This ring closes the gap between a robotic hand's wrist flange and its plastic covers, and keeps dust and fingers off the wiring, indoors and under everyday knocks. With the flange's shoulder as datum (x toward the thumb, y toward the palm, z up), it sits on a 49 mm flange round a 41 mm spigot, 1.5 mm high, beside two 2.1 mm holes, 2.5 mm deep, at (−22.3, 0) and (0, 22.3); 9 mm higher it meets the covers' oval edge, which spans x ±31 and y −25.3 to 25.2 and is widest at y = −7. A drive's base passes out where x exceeds 11.5 and y exceeds 2.4, from z = 1.5 up, through an opening that a silicone gaiter covers, and 2,000 rings are needed a year.

The ring carries no working load but has a shape that changes from round to oval, so I mould it in PC-ABS with a 1.5 mm wall. It widens all the way up, outside and inside, so the mould opens along the axis without slides.

Below z = 1.3 the ring is solid from its bore to the outside. That flat base stays whole under the drive's opening and holds the open wall above it in shape. Its bore is 41.2 mm at the shoulder and opens slightly upward as draft, which leaves at least 0.1 mm round the spigot.

The drive's base is screwed to the spigot and reaches out over the ring. If the ring's flat base were as high as the spigot, 1.5 mm, there would be no gap, and a ring moulded 0.1 mm too thick would tilt the drive. So I make the ring's base 1.3 mm high, which leaves 0.2 mm for the tolerances of ring and spigot.

An oval must not turn. Two pegs, 2 mm long and tapering from 1.9 to 1.7 mm, drop into the flange's holes with at least 0.1 mm to spare all round. Flange and covers trap the ring between them, so it needs no screws. A 0.8 mm radius joins base and wall inside.

CAD program (CadQuery, mm):

```python
"""Wrist collar. The flange's shoulder, z = 0 in the brief, lies at z = FLANGE_H = 18.5 here."""

import math
import cadquery as cq

FLANGE_H = 18.5
DECK_D, DECK_Z = 41, 20  # spigot for the collar
COLLAR_BASE_Z = DECK_Z - 0.2  # top of the collar's flat base, clear of the drive's base on the spigot
PEGS, PEG_D, PEG_H = ((-22.3, 0), (0, 22.3)), 2, 2  # pegs that clock the collar
COLLAR_Z = 27.5
SEAM_Y, WALL = -7, 1.5
COLLAR = [(FLANGE_H, -24.9, 24.9, -24.9, 24.9, 0, 2, 2), (23, -28.2, 28.2, -25.1, 25.05, -3.5, 2.05, 2.2),
          (COLLAR_Z, -31, 31, -25.3, 25.2, SEAM_Y, 2.1, 2.4)]
NOTCH_X, NOTCH_Y = 11.5, 2.4  # opening under the gaiter
ROOT_R = 0.4
DRAFT = 1
TAPER = math.tan(math.radians(DRAFT))


def section(z, x0, x1, y0, y1, mid, back, palm, spans=16, crease=True):
    """A rounded section at z: x0 to x1 wide at y = mid, y0 to y1 deep; back and palm: 2 an ellipse, 5 nearly square. Without crease the halves meet smoothly."""
    x, half, edges = (x0 + x1) / 2, (x1 - x0) / 2, []
    for deep, power in ((y1 - mid, palm), (y0 - mid, back)):
        lean, fine = 1.5 * TAPER * abs(deep), []
        for k in range(401):
            turn = k * math.pi / 400
            rise = math.sin(turn) ** (2 / power) if 0 < k < 400 else 0
            across = x + (half - lean * rise) * math.copysign(abs(math.cos(turn)) ** (2 / power), math.cos(turn))
            fine.append(cq.Vector(across, mid + deep * rise, z))
        run = [0]
        for a, b in zip(fine, fine[1:]):
            run.append(run[-1] + (b - a).Length)
        points, i = [fine[0]], 0
        for k in range(1, spans):
            s = run[-1] * k / spans
            while run[i + 1] <= s:
                i += 1
            points.append(fine[i] + (fine[i + 1] - fine[i]) * ((s - run[i]) / (run[i + 1] - run[i])))
        points.append(fine[-1])
        ways = [cq.Vector(-lean * crease, way * deep, 0).normalized() * (run[-1] / spans) for way in (1, -1)]
        edges.append(cq.Edge.makeSpline(points, tangents=ways, parameters=list(range(spans + 1)), scale=False))
    return cq.Wire.assembleEdges(edges)


def evenly(rows, count):
    """Rows at even steps, on curves that pass through the given ones without overshoot."""
    steps = [math.hypot(b[0] - a[0], max(abs(v - u) for u, v in zip(a[1:5], b[1:5]))) for a, b in zip(rows, rows[1:])]
    rates = [[(v - u) / h for u, v in zip(a, b)] for a, b, h in zip(rows, rows[1:], steps)]
    slopes = [rates[0], *([2 * p * q / (p + q) if p * q > 0 else 0 for p, q in zip(a, b)] for a, b in zip(rates, rates[1:])), rates[-1]]
    for i in range(count):
        s, k = i * sum(steps) / (count - 1), 0
        while k < len(steps) - 1 and s > steps[k]:
            s, k = s - steps[k], k + 1
        t, h = s / steps[k], steps[k]
        yield [(1 + 2 * t) * (1 - t) ** 2 * a + t * (1 - t) ** 2 * h * p + t * t * (3 - 2 * t) * b + t * t * (t - 1) * h * q
               for a, b, p, q in zip(rows[k], rows[k + 1], slopes[k], slopes[k + 1])]


def sections(rows, wall=0, count=5):
    """Sections for a smooth loft through rows; with wall, for the room inside it, which runs past its ends."""
    rows, inner = list(evenly(rows, count)), []
    for k, row in enumerate(rows):
        a, b = rows[max(k - 1, 0)], rows[min(k + 1, count - 1)]
        past = 0.2 * ((k == count - 1) - (k == 0)) if wall else 0
        sides = [row[i] + wall * math.hypot(1, (b[i] - a[i]) / (b[0] - a[0])) * (1 if i % 2 else -1) for i in range(1, 5)]
        inner.append(section(row[0] + past, *sides, *row[5:], crease=wall <= 0))
    return inner


def collar_body(wall=0):
    return cq.Workplane(obj=cq.Solid.makeLoft(sections(COLLAR, wall)))


def collar_notch():
    return (
        cq.Workplane("XY", origin=(NOTCH_X, NOTCH_Y, COLLAR_BASE_Z))
        .rect(25, 28, centered=False)
        .extrude(10, taper=-3)
    )


def collar_room():
    above_base = cq.Workplane("XY", origin=(0, 0, COLLAR_BASE_Z)).box(80, 80, 10, centered=(True, True, False))
    spigot = cq.Solid.makeCone(DECK_D / 2 + 0.1, DECK_D / 2 + 0.2, DECK_Z - FLANGE_H, pnt=cq.Vector(0, 0, FLANGE_H))
    return (
        collar_body(WALL)
        .intersect(above_base)
        .faces("<Z")
        .edges()
        .fillet(2 * ROOT_R)
        .union(collar_notch())
        .union(cq.Workplane(obj=spigot))
    )


collar = collar_body().cut(collar_room())
for x, y in PEGS:
    peg = cq.Solid.makeCone(PEG_D / 2 - 0.15, PEG_D / 2 - 0.05, PEG_H, pnt=cq.Vector(x, y, FLANGE_H - PEG_H))
    collar = collar.union(cq.Workplane(obj=peg))

result = collar
```
